A spur gear is wanted for the roll axis of a painting robot, 300 a year. It sits on the hollow input shaft of a strain-wave reducer; distances count outward from the reducer's face.
- Shaft: 30 mm, 17 mm long, with a 4 mm wide key from 3 to 15 mm. The key's top is 16.5 mm from the axis. Cables pass inside the shaft, so it must not be drilled.
- Mating pinion: module 1, 45 teeth, 20° pressure angle, centres 44 mm apart, teeth from 8 to 17 mm.
- Room: 50 mm across and 20 mm long, filled with grease.

The gear passes 1.2 N m at peak and turns at up to 5,330 rpm in both directions. Its play is divided by 80 in the reducer.

Centres of 44 mm at module 1 make 88 teeth in all, so this gear has 43. The tip circle is 45 mm and clears the room.

The tooth force is small, 1.2 / 0.0215 = 56 N, but the gear reverses constantly at high speed, so wear decides. I take 16MnCr5, hob it and case harden the teeth. The flanks stay unground, because 80:1 hides their small errors; the bore is ground to run true.

The toothed rim is 9 mm wide, like the pinion's. A 40 mm hub, 7 mm long, faces the reducer and carries an M4 set screw opposite the keyway. It bears on the shaft and keeps the gear from creeping, with no hole in the shaft. The keyway reaches 16.8 mm from the axis and leaves about 3.4 mm under the tooth roots.

The model, in CadQuery:

```python
"""Roll gear. Z points away from the reducer; z = 0 is the hub's end, 1 mm from the reducer's face."""

import math
import cadquery as cq


class Gear:
    def __init__(self, module, teeth, start, end):
        self.module = module
        self.teeth = teeth
        self.start = start
        self.end = end


class Key:
    """A DIN 6885 parallel key: its width, and how far its top and the hub's keyway lie from the axis."""

    def __init__(self, width, top, way):
        self.width = width
        self.top = top
        self.way = way


def polar(radius, angle, centre=(0, 0)):
    return centre[0] + radius * math.cos(math.radians(angle)), centre[1] + radius * math.sin(math.radians(angle))


EDGE = 0.5
BACKLASH = 0.12
ROLL_INPUT_KEY = Key(4, 16.5, 16.8)
ROLL_GEAR = Gear(1, 43, 7, 16)
HUB_SCREW_Z = 3.5
HUB_D, BLANK_D, BORE_D = 40, 45, 30
SCREW_D, SCREW_LENGTH = 4, 7  # threads are plain, at their major diameter


def involute(angle):
    return math.tan(angle) - angle


def half_gap(radius, module, teeth, backlash):
    """Half the angle (radians) of the gap between two 20 degree involute teeth, at a radius."""
    pitch, pressure = module * teeth / 2, math.radians(20)
    base = pitch * math.cos(pressure)
    return (math.pi * module / 2 + backlash) / (2 * pitch) - involute(pressure) + involute(math.acos(min(base / radius, 1)))


def tooth_gaps(gear):
    """The gaps between spur teeth; a tooth stands on +X."""
    pitch = gear.module * gear.teeth / 2
    root, tip = pitch - 1.25 * gear.module, pitch + 1.1 * gear.module
    flank = [polar(r, math.degrees(half_gap(r, gear.module, gear.teeth, BACKLASH))) for r in (root, (root + tip) / 2, tip)]
    other = [(x, -y) for x, y in flank]
    gap = (
        cq.Workplane("XY", origin=(0, 0, gear.start))
        .moveTo(*flank[0])
        .threePointArc(flank[1], flank[2])
        .lineTo(*other[2])
        .threePointArc(other[1], other[0])
        .close()
        .extrude(gear.end - gear.start)
        .val()
    )
    return (
        cq.Workplane("XY")
        .polarArray(0, 180 / gear.teeth, 360, gear.teeth)
        .eachpoint(lambda place: gap.moved(place))
    )


gear = ROLL_GEAR
key = ROLL_INPUT_KEY
hub, rim, bore = HUB_D / 2, BLANK_D / 2, BORE_D / 2

# the turned section, with a lead-in chamfer on each square outer edge
blank = (
    cq.Workplane("XZ")
    .polyline([
        (bore + EDGE, 0),
        (hub - EDGE, 0),
        (hub, EDGE),
        (hub, gear.start),
        (rim - EDGE, gear.start),
        (rim, gear.start + EDGE),
        (rim, gear.end - EDGE),
        (rim - EDGE, gear.end),
        (bore + EDGE, gear.end),
        (bore, gear.end - EDGE),
        (bore, EDGE),
    ])
    .close()
    .revolve(360, (0, 0, 0), (0, 1, 0))
)

keyway = cq.Workplane("XY").box(key.way, key.width, gear.end, centered=(False, True, False))
set_screw = cq.Workplane("YZ", origin=(-hub, 0, HUB_SCREW_Z)).circle(SCREW_D / 2).extrude(SCREW_LENGTH)

result = blank.cut(tooth_gaps(gear)).cut(keyway).cut(set_screw)
```
